- A drone stands on two splayed side frames. In a hard landing they try to spread; this part ties them together under the tank.
- Each frame offers a tee of 20.2 mm bore, facing inward. From the middle of the machine, the tees' seats are 235 mm out and their M4 cross bolts 220 mm out, both upright.
- Pull in the worst landing: about 0.4 kN.
- The tank's underside is 19 mm above the line between the tees.
- It stands low, so stubble and stones can hit it, and it is soaked with spray.
- 300 a year.

The tees call for a 20 mm round bar or tube, and the pull is small. A tube with a 1.5 mm wall still has 75 mm² at its bolt holes, so 0.4 kN makes about 5 MPa. Strength doesn't decide the wall; a tube is chosen because it also resists being bent by a stone, at little weight.

It is 6061-T6, sawn to 470 mm so that it reaches both seats, and drilled in a jig. Each end has one 4.2 mm hole through both walls, 15 mm in, for the upright bolts. The two holes are parallel, which keeps the side frames from twisting against each other.

The top of the tube is 10 mm above its axis and so passes 9 mm under the tank. Anodising protects it from the spray.

CAD program (CadQuery, mm):

```python
"""Cross brace. It runs along z from one end, so the middle of the machine is at z = 235; x points up, along the bolts."""

import math
import cadquery as cq

M4_SNUG = 4.2
LEG_D = 20
BRACE_WALL = 1.5
SPLAY = 21.5
SKID_X = 303
SLEEVE_FOAM_D = 30
BRACE_Z = 157
SKID_Z = SLEEVE_FOAM_D / 2
TEE_SEAT = 12
TEE_BOLT = 27


def leg_x(z):
    return SKID_X - (z - SKID_Z) * math.tan(math.radians(SPLAY))


BRACE_L = 2 * (leg_x(BRACE_Z) - TEE_SEAT)
BRACE_HOLES = [(0, z) for z in (TEE_BOLT - TEE_SEAT, BRACE_L - TEE_BOLT + TEE_SEAT)]

tube = cq.Workplane("XY").circle(LEG_D / 2).circle(LEG_D / 2 - BRACE_WALL).extrude(BRACE_L)
bolts = cq.Workplane("YZ").pushPoints(BRACE_HOLES).circle(M4_SNUG / 2).extrude(LEG_D, both=True)

result = tube.cut(bolts)
```
